Where a robot's cable bundle crosses from its turret to its swinging arm, it has to stand off from the arm so that it doesn't rub on the turret's cheek. Design the support.

It stands on a flat pad of the arm, which has an M12 thread 20 deep and is the datum. At its outer end it carries a rubber-lined clip with a tab 20 wide and 2.5 thick, held by one M8 x 12 screw. The middle of the cable bundle lies 18 mm beyond the clip's seat and 28 mm to the side of the screw. The clip's seat must be 136 mm from the pad and parallel to it. Allow for a sideways pull of 200 N from the cables, in any direction, reversing with every stroke of the arm. 200 pieces a year, indoors.

A round bar with two flats for a spanner does this job: aluminium 6061-T6, 28 in diameter, sawn to 136 mm and tapped at both ends. Nothing needs turning.

The pull of 200 N acts in the middle of the bundle, 136 + 18 = 154 mm from the pad, and gives 31 N m at the foot. In the bar, less its M12 thread, that is only 15 MPa. The diameter matters more for the joint, because the post tips about the edge of its foot, 14 mm from the middle. The stud must then hold 31 / 0.014 = 2.2 kN, which is light work for an M12.

But the post must be screwed down hard. To keep the whole foot pressed to the pad takes 15 MPa over its 500 mm2, or 7.5 kN, and the cables, 28 mm off the axis, also twist the post by 5.6 N m, back and forth. A bar that is round all along would give a spanner no hold, and could work loose. So two flats are milled at half its height, 24 mm apart and 15 mm long. Tightened there to 30 N m, the stud pulls with about 12 kN.

The foot has an M12 thread 20 deep, so a 35 mm stud sits half in the post and half in the arm. The head has an M8 thread 16 deep. The clip's screw uses 9.5 of it. The end face is also wide enough to back the clip's 20 mm tab.

The part in CadQuery (millimetres):

```python
"""Cable post. Holds the harness clear of the near cheek."""

import math
import cadquery as cq

FACE_CUT = 8
PITCH = {3: 0.5, 4: 0.7, 5: 0.8, 6: 1, 8: 1.25, 10: 1.5, 12: 1.75, 16: 2, 20: 2.5, 24: 3, 36: 3}
TAP_DRILL = {3: 2.5, 4: 3.3, 5: 4.2, 6: 5, 8: 6.8, 10: 8.5, 12: 10.2, 16: 14, 20: 17.5, 24: 21, 36: 33}
DRILL_POINT = 140


def drilled(d, depth):
    """Diameter and full depth of the drill that opens these holes."""
    return TAP_DRILL[d], depth + 3 * PITCH[d]


def drill_point(d):
    return d / 2 / math.tan(math.radians(DRILL_POINT / 2))


def cutter(thread, depth):
    d, full_depth = drilled(thread, depth)
    profile = [
        (0, 0),
        (thread / 2, 0),
        (thread / 2, -depth),
        (d / 2, -depth),
        (d / 2, -full_depth),
        (0, -full_depth - drill_point(d)),
    ]
    return cq.Workplane("XZ").polyline(profile).close().revolve(360, (0, 0), (0, 1))


TURRET_CLIP_Y = 260
ARM_PAD_Y = 124
POST_D, POST_LENGTH = 28, TURRET_CLIP_Y - ARM_PAD_Y
FLATS, FLAT_LENGTH = 24, 15  # across the flats for a spanner, and along the post

foot = cutter(12, 20).rotate((0, 0, 0), (1, 0, 0), 180)
head = cutter(8, 16).translate((0, 0, POST_LENGTH))
spanner_flats = (
    cq.Workplane("XY", origin=(0, 0, POST_LENGTH / 2))
    .pushPoints([(0, side * (FLATS + FACE_CUT) / 2) for side in (-1, 1)])
    .box(POST_D, FACE_CUT, FLAT_LENGTH)
)

post = (
    cq.Workplane("XY")
    .circle(POST_D / 2)
    .extrude(POST_LENGTH)
    .cut(spanner_flats)
    .cut(foot)
    .cut(head)
)

result = post
```
